We need the short neck that joins an animatronic head's four wire legs to its base; 20 a year, indoor use, in plain view.

Datum: the neck's underside and its vertical axis. It stands on a flange lip 52 mm across and is glued over a spigot 46.0 mm in diameter and 3.5 mm high. The legs end in flat feet 4.7 mm wide, standing upright inside the neck from 3.5 to 22 mm. Their outer faces lie 23.1 mm from the axis, at 28°, 152°, 232° and 308°. Each foot has 0.9 mm holes at heights 5.55, 7.85, 10.85, 13.15, 16.15 and 18.45 mm, for three loops of 0.5 mm binding wire.

A knock on the head can pull one foot upward with 20 N. Cables hang down to 25 mm; stay below them and within the lip.

The spigot asks for a round bore over 46 mm. The edges of the flat feet reach 23.2 mm from the axis, so they need 46.4. DN 50 drain pipe, 50 x 1.8 mm, has just that: it leaves 0.2 mm a side for glue at the spigot, and the feet lie against the wall by their edges. So the neck is a sawn piece of PVC pipe, and nothing has to be turned.

It is 22 mm high, level with the tops of the feet, so they are backed over their whole height and the cables stay clear.

Four rows of six 0.9 mm holes match those in the feet, 24 in all. Each pair, 2.3 mm apart, takes one loop of wire. With 20 N shared by three loops, each presses 0.5 mm wire on a 1.8 mm wall: 6.7 / 0.9 = 7 MPa, which PVC carries easily. How tight the lacing stays is to be tested.

The part in build123d (millimetres):

```python
"""Neck."""

from build123d import *

BASE_T = 2
FLANGE_LIP = 0.5
NECK_D, NECK_WALL, NECK_H = 50, 1.8, 22  # DN 50 drain pipe
NECK_Z = BASE_T + FLANGE_LIP
FRONT_LEG_ANGLE = -52
REAR_LEG_ANGLE = 28
LEG_ANGLES = (FRONT_LEG_ANGLE, 180 - FRONT_LEG_ANGLE, REAR_LEG_ANGLE, 180 - REAR_LEG_ANGLE)
LACE_HOLE = 0.9
LACE_SPAN = 2.3
LACE_ZS = [9.2 + 5.3 * k for k in range(3)]
LACE_HOLE_ZS = [z + s * LACE_SPAN / 2 for z in LACE_ZS for s in (-1, 1)]
X = Vector(1, 0, 0)
Z = Vector(0, 0, 1)
UP = (Align.CENTER, Align.CENTER, Align.MIN)


def place(origin, z=Z, x=None):
    return Plane(origin, x_dir=x, z_dir=z).location


with BuildPart() as neck:
    Cylinder(NECK_D / 2, NECK_H, align=UP)
    Hole(NECK_D / 2 - NECK_WALL)
    with Locations(*[Rot(0, 0, a) * place((NECK_D / 2 - NECK_WALL / 2, 0, z - NECK_Z), X) for a in LEG_ANGLES for z in LACE_HOLE_ZS]):
        Cylinder(LACE_HOLE / 2, 2 * NECK_WALL, mode=Mode.SUBTRACT)

result = neck.part
```
